The cable of a foot pedal has to cross a shaft down which spilt acid drains. Design the duct that keeps it dry. It runs from the pedal's recess, which is open to the room, to a dry cable chase behind the shaft.

Distances are from the face of the first sheet, on the recess side. That sheet is 10 mm thick. The second, toward the chase, lies from 185 to 200 mm. Both are PP and have holes of 20.4 mm, in line. The duct is put in from the recess, and both joints must be tight against liquid and fumes.

The cable is 6 mm thick. At the recess end it passes a cable gland with an M12 x 1.5 thread, 8 mm long; the chase end may stay open.

Nothing moves and there is no load but the cable. Temperature is 15 to 35 °C. Quantity: 20 a year.

A tube through both sheets keeps the cable out of the acid with two welds and one gland. I turn it from solid 25 mm PP rod to 20 mm outside and drill it through at 10.5 mm, half from each end. Hollow rod isn't stocked in this size, and 20 mm rod comes a little oversize, so it might not enter the holes. PP stands the acid, welds to both sheets and grows with them.

The outside is plain, so the tube slides from the recess through both 20.4 mm holes. It is 216 mm long: 200 mm over the two sheets and 8 mm beyond each. Those ends carry the weld beads, one laid from the recess and one from the chase, so nobody has to weld inside the shaft.

The bore passes the 6 mm cable easily, and 10.5 mm is also the tapping size for M12 x 1.5. The recess end is therefore only tapped, 10 mm deep for the gland's 8 mm, and 4 mm of wall remain round the thread. The other end has no thread, as it opens into a dry space.

CAD program (build123d, mm):

```python
"""Pedal conduit. Takes the pedal's cable dry across the drain shaft. It is welded from the recess and from the chase, and its gland is in the recess.

The origin is in the middle of the tube's recess end, 8 mm in front of the first sheet's face, and z runs toward the chase.
RECESS_Y and FILL_WALL_Y, the places of that face and of the second sheet, are measured from the front of the cabinet."""

from build123d import *

CUT = Mode.SUBTRACT
UP = (0, 0, 1)


def span(pair):
    return pair[1] - pair[0]


def grown(pair, by):
    return pair[0] - by, pair[1] + by


FILL_WALL_Y = (440, 455)
RECESS_Y = 255
CONDUIT = (20, 10.5)
CONDUIT_Y = grown((RECESS_Y, FILL_WALL_Y[1]), 8)


def figure(sketch, corners, r=0):
    """Inside the sketch, a polygon with corner radius r. A corner's third value is a radius of its own."""
    with BuildLine(mode=Mode.PRIVATE) as outline:
        Polyline(*[corner[:2] for corner in corners], close=True)
    make_face(outline.edges())
    for u, v, *own in corners:
        if own or r:
            fillet(sketch.vertices().sort_by_distance((u, v, 0))[0], own[0] if own else r)


def boss(d, start, way, length, mode=Mode.ADD):
    with BuildSketch(Plane(start, z_dir=way)) as circle:
        Circle(d / 2)
    extrude(circle.sketch, length, dir=way, mode=mode)


def drill(d, start, way, depth):
    boss(d, start, way, depth, CUT)


def turned(profile, mode=Mode.ADD, place=Location()):
    """A closed profile of (radius, z), revolved about the z axis of the place."""
    with BuildSketch(Plane(place * Location(Plane.XZ))) as section:
        figure(section, profile)
    revolve(section.sketch, Axis(place), mode=mode)


def ring(outside, inside, zs, mode=Mode.ADD, place=Location()):
    turned([(inside / 2, zs[0]), (outside / 2, zs[0]), (outside / 2, zs[1]), (inside / 2, zs[1])], mode, place)


with BuildPart() as part:
    ring(*CONDUIT, (0, span(CONDUIT_Y)))
    drill(12, (0, 0, 0), UP, 10)

result = part.part
```
